- Holds a push-in capsule of drying agent where users can see its colour through the rear dome of an underwater vehicle.
- Datum: inner face of the hull's end ring, and the hull's axis; up and aft are plus.
- Ring: 80 mm bore; two M3 holes at 43.5 mm radius, 15° either side of straight up; free to 48 mm radius.
- Capsule: 7 g, 18 mm across, reaching 37 mm aft of its seat. Its 13.8 mm neck has four spring fingers with barbs 15 mm across, which catch 2.2 mm behind the seat.
- Dome: 38.5 mm inside radius, centred 21 mm aft.
- A circuit board with a compass fills the middle up to 12 mm above the axis. Leads pass on both sides.
- Users change the capsule by hand.
- 300 a year.

The capsule weighs 7 g, so a flat plate is enough. It is laser-cut from 2 mm acetal, which needs no tool and lets the barbs slide in and out many times without wear. The barbs catch 2.2 mm behind the seat, so a 2 mm plate leaves 0.2 mm of play. Acetal also doesn't disturb the compass.

The top of the plate is 32 mm wide, follows a 47.5 mm radius and is held by the ring's two screws through 3.4 mm holes. A tongue hangs from it into the ring's bore and carries a 14 mm hole with 3 mm of material round it.

The hole sits 24 mm above the axis and 4 mm to one side. There the capsule's body stays 3 mm above the board's space, and its far end clears the dome by at least 1.5 mm. The tongue is no wider than the capsule needs, which leaves both sides free for leads.

The part in CadQuery (millimetres):

```python
"""Desiccant holder. The origin is on the hull's axis, y points up and z aft.
z = 0 is the plate's front face, 2 mm forward of the ring's inner face."""

import math
import cadquery as cq

CLEAR = {1.6: 1.8, 2: 2.2, 2.5: 2.7, 3: 3.4, 4: 4.5}
RING_BORE = 80
RING_HOLES = [(43.5 * math.cos(math.radians(a)), 43.5 * math.sin(math.radians(a))) for a in (75, 105, 255, 285)]
ARM_H = 30
FRAME_R = 47.5
HOLDER_T = 2
DRYER_AT = (4, 24)
DRYER_D = 14

arm = (
    cq.Workplane("XY", origin=(0, RING_BORE / 2 - 4, 0))
    .box(ARM_H + 2, FRAME_R, HOLDER_T, centered=(True, False, False))
)
dryer = cq.Workplane("XY", origin=(*DRYER_AT, 0))

holder = (
    cq.Workplane("XY")
    .circle(FRAME_R)
    .extrude(HOLDER_T)
    .intersect(arm)
    .edges("|Z")
    .fillet(2)
    .union(dryer.circle(DRYER_D / 2 + 3).extrude(HOLDER_T))
    .union(dryer.box(DRYER_D, DRYER_D, HOLDER_T, centered=(True, False, False)))
    .cut(dryer.circle(DRYER_D / 2).extrude(HOLDER_T))
    .cut(cq.Workplane("XY").pushPoints(RING_HOLES[:2]).circle(CLEAR[3] / 2).extrude(HOLDER_T))
)

result = holder
```
